One of two sliding fingers in a robot's pneumatic gripper, this is the one that the piston rod pulls with 8 N. Its datum is the guide rod's axis and the plane where it grips: it rides on a ball bush 8 mm outside and 12 mm long; the piston rod, with an M3 thread in its end, runs parallel 21 mm to one side and ends 4.5 mm back from the gripping plane; a link turns on an M3 screw 8.2 mm back and 14 mm down. It grips pieces between 24.5 and 40 mm below the rod through a rubber skin 0.8 mm thick, must clear a fixed block that reaches within 0.5 mm of that 4.5 mm plane when the gripper is shut, and is needed 2,000 times a year.

The finger combines a bush seat, a side lug and a shaped jaw, so it is milled from a 6061-T6 block. The body is 10 mm thick, but with the lug the finger measures 5 + 25 = 30 mm in that direction, and the block must be at least as thick.

The upper body starts 4.5 mm behind the gripping plane to clear the fixed block. Its reamed 8 mm bore is 8.5 mm long; the ball bush is set in it and stands out at the back.

A lug, 4 mm thick and 8 mm high, reaches sideways to the piston rod, which is held by a screw through a 3.4 mm hole. With 8 N acting 16 mm from the body, the lug bends at 8 × 16 / 21.3 = 6 MPa.

Below the link's thread the finger tapers towards the tip, where the bending is smallest. The jaw is cut back 0.8 mm for the rubber. A shallow hollow 33 mm below the rod seats a round bar lying across the finger.

CAD program (CadQuery, mm):

```python
"""Finger. The finger that the piston rod pulls."""

import cadquery as cq

SCREW = 3
CLEAR = {2.5: 2.9, 3: 3.4}
LEAD_IN = 0.3
BALL_BUSH = (4, 8, 12)  # LM4UU: bore, outside, length
FINGER_THICK, FINGER_IN, FINGER_OUT, FINGER_TOP = 10, 4.5, 13, 6.5
JAW, JAW_PAD = [(0, -24.5), (0, -30), (1.2, -33, 3.2), (0, -36), (0, -40)], 0.8  # the face that grips is a skin of black rubber
JAW_SEAT = [(x + JAW_PAD, *rest) for x, *rest in JAW]
FINGER_OUTLINE = [*JAW_SEAT, (2.6, -40, 1), (5.2, -36, 5), (9.6, -22, 30), (FINGER_OUT, -9, 15), (FINGER_OUT, FINGER_TOP, 3), (FINGER_IN, FINGER_TOP, 2.5), (FINGER_IN, -22, 3.2)]
FINGER_PIVOT = (8.2, -14)
CYLINDER_AT, WING_THICK = 21, 4
LUG = 8  # that the piston rod pulls


def contour(corners):
    """A polygon; a corner with a third number is rounded to that radius."""
    points = [c[:2] for c in corners]
    sketch = cq.Sketch().polygon([*points, points[0]])
    for x, y, radius in (c for c in corners if len(c) == 3):
        sketch.reset().vertices(cq.selectors.NearestToPointSelector((x, y, 0))).fillet(radius)
    return sketch.reset()


FINGER_HALF = FINGER_THICK / 2
WING_FACE = FINGER_IN + WING_THICK

reach = CYLINDER_AT + LUG / 2
lug = cq.Workplane("XY", origin=(FINGER_IN, -reach, -LUG / 2)).box(
    WING_THICK, reach - FINGER_HALF, LUG, centered=False
)
finger = (
    cq.Workplane("XZ", origin=(0, FINGER_HALF, 0))
    .placeSketch(contour(FINGER_OUTLINE))
    .extrude(FINGER_THICK)
    .union(lug)
)

# link screw
finger = finger.copyWorkplane(
    cq.Workplane("XZ", origin=(FINGER_PIVOT[0], -FINGER_HALF, FINGER_PIVOT[1]))
).hole(SCREW)

# guide bush
finger = finger.copyWorkplane(
    cq.Workplane("YZ", origin=(FINGER_OUT, 0, 0))
).cskHole(BALL_BUSH[1], BALL_BUSH[1] + 2 * LEAD_IN, 90)

# piston rod screw
finger = finger.copyWorkplane(
    cq.Workplane("YZ", origin=(WING_FACE, -CYLINDER_AT, 0))
).hole(CLEAR[SCREW])

result = finger
```
